The press of a nigiri machine needs an arm between its moving carrier and the mould that rounds the rice. The user takes arm and mould off by hand for washing. Coordinates are from the table axis, x right, y rear.

The carrier is a flat tongue, x 116 to 136, reaching forward to y 103. It has two upright 4 mm pins at (126, 109) and (126, 135), and an M5 thread at (126, 122). A fixed wall stands at y 143. The mould's centre must lie at radius 105, 54° from the x axis. Its top is level with the tongue's top and takes a 4 mm pin at radius 99 and an M4 screw at radius 116, both on that 54° line.

The arm moves 32 mm up and down, up to 39 times a minute, and the rice pushes back with at most 55 N. 500 a year.

Tongue and mould share one plane, so a flat plate lying on both does the job with no bend. I cut it by laser from 4 mm 304, which stands vinegar and washing.

The rice pushes the arm up, and the clamping screw holds it down, 64 mm to the side: 55 N x 64 mm = 3.5 N m. The plate is about 30 mm wide there without its holes, which gives roughly 45 MPa, well below yield. It narrows to 14 mm at its tip.

Two 4.1 mm holes drop over the carrier's pins and set the position, and a 5.5 mm hole between them takes one M5 thumb screw. At the mould end a 4 mm pin is pressed into the arm and a 4.5 mm hole passes the M4 screw, so the mould cannot turn out of line with its pocket. The pin holes are made in a jig after cutting. The rear edge stops 2 mm short of the wall.

CAD program (CadQuery, mm):

```python
"""Press arm."""

from math import cos, radians, sin
import cadquery as cq

POCKETS = 10
POCKET_R = 105
INDEX = 360 / POCKETS
TABLE_ANGLE = 90
STATIONS = [TABLE_ANGLE - k * INDEX for k in range(POCKETS)]  # drop, press, ... clockwise
PLATE_T = 4
WALL_Y = 143
DOWEL_FIT = 0.02


def polar(r, angle, about=(0, 0)):
    return about[0] + r * cos(radians(angle)), about[1] + r * sin(radians(angle))


CARRIER_X, CARRIER_Y = (116, 136), 103  # the tongue that reaches through the food wall
ARM_PINS, ARM_CLAMP = [(sum(CARRIER_X) / 2, y) for y in (109, 135)], (sum(CARRIER_X) / 2, 122)
MOULD_PIN, MOULD_SCREW = polar(POCKET_R - 6, STATIONS[1]), polar(POCKET_R + 11, STATIONS[1])


def plate(points, thickness):
    """A closed polygon; a third number rounds that corner."""
    body = cq.Workplane("XY").polyline([p[:2] for p in points]).close().extrude(thickness)
    for x, y, r in points:
        body = body.edges(cq.selectors.NearestToPointSelector((x, y, thickness / 2))).fillet(r)
    return body


def make_press_arm():
    """Lies on the carrier's two pins under a thumb screw, and lifts off with the mould for washing."""
    (left, right), rear, way = CARRIER_X, WALL_Y - 2, STATIONS[1]
    inner, outer = polar(POCKET_R - 12, way), polar(POCKET_R + 20, way)
    points = [
        (right, rear, 3),
        (left, rear, 3),
        (left, 122, 8),
        (*polar(6, way + 90, outer), 6),
        (*polar(6, way + 90, inner), 5),
        (*polar(8, way - 90, inner), 5),
        (right, CARRIER_Y - 2, 8),
    ]
    return (
        plate(points, PLATE_T)
        .faces(">Z")
        .workplane(origin=(0, 0, PLATE_T))
        .pushPoints(ARM_PINS)
        .hole(4.1)
        .pushPoints([ARM_CLAMP])
        .hole(5.5)
        .pushPoints([MOULD_PIN])
        .hole(4 - DOWEL_FIT)
        .pushPoints([MOULD_SCREW])
        .hole(4.5)
    )


result = make_press_arm()
```
